An electric aircraft's motor controller, 84 x 36 x 20 mm and 110 g, has to stand level above a curved belly skin 0.5 mm thick; with x from the centreline, y aft of the nose and z up, its two ear screws are at x ±47, y 143, and its underside at z -25, about 21 mm above the skin. The skin has seven countersunk holes for M3 screws, at (±66, 91), (±88, 112), (±88, 176) and (0, 176), and is free between y 70 and a bulkhead at y 190. Parachute opening puts 11 g on the controller, about 12 N, and 120 are needed a year.

The piece joins a level unit to a doubly curved skin, so I print it in PA12. One print gives the curved plate, the bosses and the posts, with no tool for 120 pieces.

The plate is 1.4 mm thick, follows the skin with a 0.1 mm bond line, and runs 8 mm beyond the outer screws. Behind each skin hole stands a 9 mm boss with a 4 mm hole for a brass M3 insert. An M3 countersunk head is about 1.9 mm deep and the skin only 0.5, so the cone continues into the tray, and the screw clamps both.

Two 9 mm posts rise to z -25 at x ±47. Each has a 4 mm hole, 6 mm deep, for an insert. At 12 N shared by two posts the load is small; their diameter comes from the wall round the insert, which is 2.5 mm.

The model, in build123d:

```python
"""Controller tray."""

import math
from bisect import bisect
from collections import namedtuple
from functools import cache
from build123d import *

UPPER = 1
LOWER = -1
RIGHT = 1
DEPTH_AT = (0.06, 0.25, 0.55, 0.85)  # shares of the chord at which a row gives its depths
ROWS = [  # inside of the skins: x; y and z of the leading and trailing edge; four depths below the chord; four heights above it
    (0, -32, 843, 0, -20, 36, 48, 47, 24, 39, 78, 92, 37),
    (30, -1, 840, 0, -20, 35, 47, 46, 24, 41, 77, 91, 37),
    (70, 42, 828, 1, -21, 31, 45, 42, 22, 40, 72, 88, 35),
    (130, 97, 801, 4, -21, 25, 38, 36, 19, 35, 65, 80, 31),
    (210, 150, 757, 7, -20, 19, 28, 28, 14, 29, 55, 66, 23),
    (300, 201, 736, 7, -18, 16, 21, 24, 10, 24, 45, 49, 14),
    (400, 256, 738, 6, -17, 14, 21, 22, 9, 21, 37, 33, 9),
    (500, 311, 749, 5, -16, 13, 21, 20, 9, 19, 33, 27, 7),
    (620, 376, 779, 4, -16, 12, 20, 19, 9, 17, 30, 24, 6),
    (1800, 1048, 1193, 4, 0, 3, 5, 4, 2, 5, 9, 7, 2),
]
SKIN = 0.5
BOND = 0.1  # bond line
Hatch = namedtuple("Hatch", "side corners between margin thread frame_t", defaults=(8, 3, 2.7))  # corner screws, further screws on each side, edge distance, thread, thickness of its frame
STOUT_FRAME_T = 3.2
CONTROLLER_TRAY = Hatch(LOWER, ((-66, 91), (66, 91), (88, 112), (88, 176), (-88, 176), (-88, 112)), (0, 0, 0, 1, 0, 0))
CHUTE_LID = Hatch(UPPER, ((-128, 590), (128, 590), (128, 754), (-128, 754)), (0, 0, 0, 0), 8, 0, STOUT_FRAME_T)
TRAY_T = 1.4
LAP = 4.5
TRAY_BOSS = 7.5
Seat = namedtuple("Seat", "head clear pad pad_d boss_d boss_end")
SEATS = {3: Seat(6.72, 3.4, 2.8, 7, 11, 8), 6: Seat(13.44, 6.6, 5, 11, 20, 14)}  # ISO 10642 heads, and brass inserts of d + 1
POST_D = 9
POST_HOLE = 6
Unit = namedtuple("Unit", "size at turn")  # length, width and height of its case; middle of its underside; angle about z
CONTROLLER = Unit((84, 36, 20), (0, 143, -25), 0)
EAR = 5
LID_LEAF = 20
DOWN = (Align.CENTER, Align.CENTER, Align.MAX)


@cache
def row_slopes():
    """Slopes of a fair curve through the rows: level on the centre line, straight from the last row but one."""
    steps = [b[0] - a[0] for a, b in zip(ROWS, ROWS[1:])]
    rates = [[(v - u) / h for u, v in zip(a, b)] for a, b, h in zip(ROWS, ROWS[1:], steps)]
    slopes = [[1] + [0] * 12, *rates[1:], rates[-1]]
    for _ in range(30):
        for k in range(1, len(ROWS) - 2):
            a, b = steps[k - 1], steps[k]
            slopes[k] = [(3 * (b * p + a * q) - b * s - a * t) / (2 * (a + b)) for p, q, s, t in zip(rates[k - 1], rates[k], slopes[k - 1], slopes[k + 1])]
    return slopes


@cache
def row(x):
    """The row at any x, without its x."""
    k = min(bisect([r[0] for r in ROWS], abs(x)), len(ROWS) - 1)
    h = ROWS[k][0] - ROWS[k - 1][0]
    t = (abs(x) - ROWS[k - 1][0]) / h
    ends = zip(ROWS[k - 1], ROWS[k], row_slopes()[k - 1], row_slopes()[k])
    return [(1 + 2 * t) * (1 - t) ** 2 * a + t * (1 - t) ** 2 * h * p + t * t * (3 - 2 * t) * b + t * t * (t - 1) * h * q for a, b, p, q in ends][1:]


def chord_y(x, share):
    lead, trail = row(x)[:2]
    return lead + (trail - lead) * share


def profile(x, s, side):
    """y and z on the section at x; s is the root of the share of the chord."""
    lead, trail, z0, z1, *depths = row(x)
    u = s * s
    depth = sum(d * s * (1 - u) / (math.sqrt(a) * (1 - a)) * math.prod((u - b) / (a - b) for b in DEPTH_AT if b != a) for a, d in zip(DEPTH_AT, depths[4:] if side == UPPER else depths[:4]))
    return lead + (trail - lead) * u, z0 + (z1 - z0) * u + side * depth


def normal(x, s, side):
    (ya, za), (yb, zb), (yc, zc), (yd, zd) = profile(x - 0.05, s, side), profile(x + 0.05, s, side), profile(x, s - 1e-4, side), profile(x, s + 1e-4, side)
    n = ((yb - ya) * (zd - zc) - (zb - za) * (yd - yc), -0.1 * (zd - zc), 0.1 * (yd - yc))
    return [side * v / math.hypot(*n) for v in n]


def s_at(x, y):
    lead, trail = row(x)[:2]
    return math.sqrt(min(max((y - lead) / (trail - lead), 1e-6), 1))


def height(x, y, side, out=0.0):
    s = s_at(x, y)
    return profile(x, s, side)[1] + (out / normal(x, s, side)[2] if out else 0)


def spaced(a, b, count):
    return [a + (b - a) * k / count for k in range(count + 1)]


def fair(points):
    return Edge.make_spline([Vector(p) for p in points], parameters=spaced(0, 1, len(points) - 1))


def closed(*parts):
    """A wire through curves and corner points, joined by straight lines."""
    ends = [(p @ 0, p @ 1) if isinstance(p, Edge) else (Vector(p), Vector(p)) for p in parts]
    lines = [Edge.make_line(a[1], b[0]) for a, b in zip(ends, ends[1:] + ends[:1])]
    return Wire([edge for p, line in zip(parts, lines) for edge in ((p, line) if isinstance(p, Edge) else (line,))])


def place(origin, z_dir=(0, 0, 1), x_dir=None, hand=RIGHT):
    """A place on the right side, or its twin on the left."""
    origin, z_dir = (Vector(hand * v.X, v.Y, v.Z) for v in (Vector(origin), Vector(z_dir).normalized()))
    x_dir = Vector(x_dir or ((1, 0, 0) if abs(z_dir.X) < 0.9 else (0, 1, 0)))
    x_dir = Vector(hand * x_dir.X, x_dir.Y, x_dir.Z)
    return Plane(origin, x_dir - z_dir * x_dir.dot(z_dir), z_dir).location


def on_skin(x, y, side, out=SKIN, hand=RIGHT):
    """A place on a skin, with z pointing out."""
    return place((x, y, height(x, y, side, out)), normal(x, s_at(x, y), side), hand=hand)


def chordwise(x, y0, y1, side, out, count=10):
    return [(x, y, height(x, y, side, out)) for y in (chord_y(x, s * s) for s in spaced(s_at(x, y0), s_at(x, y1), count))]


def layer(box, side, out0, out1=None):
    """Over the box (x0, x1, y0, y1): what lies between two distances from the mould line, or all that lies inside the first."""
    x0, x1, y0, y1 = box
    sections = []
    for x in spaced(x0, x1, max(round((x1 - x0) / (8 if x0 < 100 else 20)), 4)):
        lead = chord_y(x, 0) + 6
        face = chordwise(x, (y0 + lead + math.hypot(y0 - lead, 8)) / 2, y1, side, out0)
        back = [fair(chordwise(x, face[0][1], y1, side, out1)[::-1])] if out1 is not None else [(x, y1, -120 * side), (x, face[0][1], -120 * side)]
        sections.append(closed(fair(face), *back))
    return Solid.make_loft(sections)


def turned(outline):
    """A round piece from its half section, as (diameter, z) corners."""
    with BuildPart() as part:
        with BuildSketch(Plane.XZ):
            Polygon(*[(d / 2, z) for d, z in outline], align=None)
        revolve(axis=Axis.Z)
    return part.part


def hatch_outline(hatch, grow=0.0, hand=RIGHT):
    """A cover seen from above: its corner screws with their margin all round."""
    with BuildSketch() as outline:
        Polygon(*[(hand * x, y) for x, y in hatch.corners][::hand], align=None)
        offset(amount=hatch.margin + grow, kind=Kind.ARC if hatch.margin + grow > 0 else Kind.INTERSECTION)
    return outline.sketch


def hatch_box(hatch):
    xs, ys = zip(*hatch.corners)
    reach = hatch.margin + LAP + 4
    return min(xs) - reach, max(xs) + reach, min(ys) - reach - 4, max(ys) + reach + (LID_LEAF + 6 if hatch is CHUTE_LID else 0)


def hatch_screws(hatch, hand=RIGHT):
    sides = zip(hatch.corners, hatch.corners[1:] + hatch.corners[:1], hatch.between)
    return [on_skin(x, y, hatch.side, hand=hand) for a, b, n in sides for x, y in zip(spaced(a[0], b[0], n + 1)[:-1], spaced(a[1], b[1], n + 1))] if hatch.thread else []


def countersink(thread, length):
    seat = SEATS[thread]
    return turned([(0, 1), (seat.head + 2, 1), (seat.clear, (seat.clear - seat.head) / 2), (seat.clear, -length), (0, -length)])


def through(sketch):
    """A sketch seen from above, as a body that reaches through the whole aircraft."""
    return Compound([Solid.extrude(face.moved(Pos(0, 0, -130)), (0, 0, 260)) for face in sketch.faces()])


def tray_inserts(hatch, hand=RIGHT):
    return [spot * Pos(0, 0, -TRAY_BOSS) * Rot(180, 0, 0) for spot in hatch_screws(hatch, hand)]


def unit_place(unit, hand=RIGHT):
    return place(unit.at, x_dir=(math.cos(math.radians(unit.turn)), math.sin(math.radians(unit.turn)), 0), hand=hand)


def unit_posts(unit, hand=RIGHT):
    return [(unit_place(unit, hand) * Pos(way * (unit.size[0] / 2 + EAR), 0)).position for way in (-1, 1)]


hatch = CONTROLLER_TRAY
posts = unit_posts(CONTROLLER)

seat = SEATS[hatch.thread]
with BuildPart() as tray:
    add(layer(hatch_box(hatch), hatch.side, -BOND, -BOND - TRAY_T))
    add(through(hatch_outline(hatch)), mode=Mode.INTERSECT)
    with Locations(*tray_inserts(hatch)):
        Cylinder(POST_D / 2, TRAY_BOSS - SKIN - TRAY_T + 0.3, align=DOWN)
        Cylinder((hatch.thread + 1) / 2, TRAY_BOSS - seat.pad, align=DOWN, mode=Mode.SUBTRACT)
    with Locations(*hatch_screws(hatch)):
        add(countersink(hatch.thread, seat.pad + 1), mode=Mode.SUBTRACT)
    if posts:
        with BuildPart():
            with Locations(*posts):
                Cylinder(POST_D / 2, 60, align=DOWN)
                Hole(2, POST_HOLE)
            add(layer(hatch_box(hatch), hatch.side, -TRAY_T / 2), mode=Mode.INTERSECT)

result = tray.part
```
